We need the pivot that joins a fork to the arm of a toggle clamp. The fork has two 4 mm walls, 12.5 mm apart inside and 20.5 mm outside. The left wall has a 7.5 mm hole and the right wall a 6 mm hole. Between them sits the arm, 12 mm thick, with a hard bush of 7.5 mm bore that swings up to 91° on the pivot.

The pivot must stay fast in both walls, must not turn in them, and must not pinch the fork onto the arm. The worst load is 5.8 kN across the pivot, shared by the walls. Moving plates pass outside, so there is 2.4 mm of room beyond each outer face. It is greased once, when built, and works near coolant. Two go into each clamp, so 4,000 a year.

With 2.4 mm beyond the walls there is no room for a nut, so the pivot is riveted. I turn it from bright drawn 304, which can be headed over and does not rust under the grease.

The neck is 7.53 mm, a press fit in the left wall. The journal behind it is 7.45 mm and gives the bush 0.05 mm of play. It ends in a shoulder against the inside of the right wall, and a 6 mm tenon passes through to be headed over. Heading therefore squeezes only the right wall between shoulder and head, and the fork stays open.

The left head stands 0.2 mm clear of its wall so that the shoulder alone seats. Both heads are 10 mm domes that stand out 1.8 mm from the walls. In shear the tenon is the weakest section: 2,900 N on 28.3 mm² is 103 MPa. Bending of the journal governs, though. If the walls do nothing to stiffen it, 2,900 N acts at 5.25 mm, from the middle of a wall to the middle of half the bush. That is 15.2 Nm, and on the journal's section modulus of 40.6 mm³ it makes 375 MPa. The pivot holds, with little to spare, if the bar is ordered cold-drawn to a proof stress of at least 400 MPa; soft 304, at about 200 MPa, would bend.

The part in CadQuery (millimetres):

```python
"""Short rivet, drawn as set, with z = 0 at the left wall's outer face and the right wall toward -z.

It is turned with a plain tenon, which stands about 3.2 mm out of the right wall until it is headed over.
"""

import cadquery as cq

ARM_T, TOGGLE_T = 6, 4  # half the arm's thickness, and each wall of the fork
SIDE_PLAY = 0.25
FORK_IN = ARM_T + SIDE_PLAY  # from the fork's middle to each wall's inner face
FORK_OUT = FORK_IN + TOGGLE_T
RIVET_HEAD_D, RIVET_HEAD_H, RIVET_RIM = 10, 1.8, 0.5
RIVET_D = 7.5
TENON_D = 6
HEAD_RELIEF = 0.2  # under a short rivet's head, so that its shoulder alone seats in the fork
FIT = 0.05  # running clearance, taken off each shaft
PRESS = 0.03  # interference of the bushes and the rivets' necks in their reamed holes
LEAD_IN = 0.3


def bow(chord, rise):
    """Radius of the arc that rises so far over a chord."""
    return chord ** 2 / (8 * rise) + rise / 2


grip = 2 * FORK_OUT
neck, journal, shoulder = RIVET_D + PRESS, RIVET_D - FIT, TOGGLE_T - grip
head_r = RIVET_HEAD_D / 2
dome_r = bow(RIVET_HEAD_D, RIVET_HEAD_H - RIVET_RIM)

result = (
    cq.Workplane("XZ")
    # domed head, clear of the wall by its relief
    .moveTo(0, RIVET_HEAD_H)
    .radiusArc((head_r, RIVET_RIM), dome_r)
    .lineTo(head_r, HEAD_RELIEF)
    # a neck that is tight in the left plate, the journal, and a tenon whose shoulder spaces the right plate
    .lineTo(neck / 2, HEAD_RELIEF)
    .lineTo(neck / 2, LEAD_IN - TOGGLE_T)
    .lineTo(journal / 2, -TOGGLE_T)
    .lineTo(journal / 2, shoulder)
    .lineTo(TENON_D / 2, shoulder)
    .lineTo(TENON_D / 2, -grip)
    # the head set on the tenon
    .lineTo(head_r, -grip)
    .lineTo(head_r, -grip - RIVET_RIM)
    .radiusArc((0, -grip - RIVET_HEAD_H), dome_r)
    .close()
    .revolve(360, (0, 0, 0), (0, 1, 0))
)
```
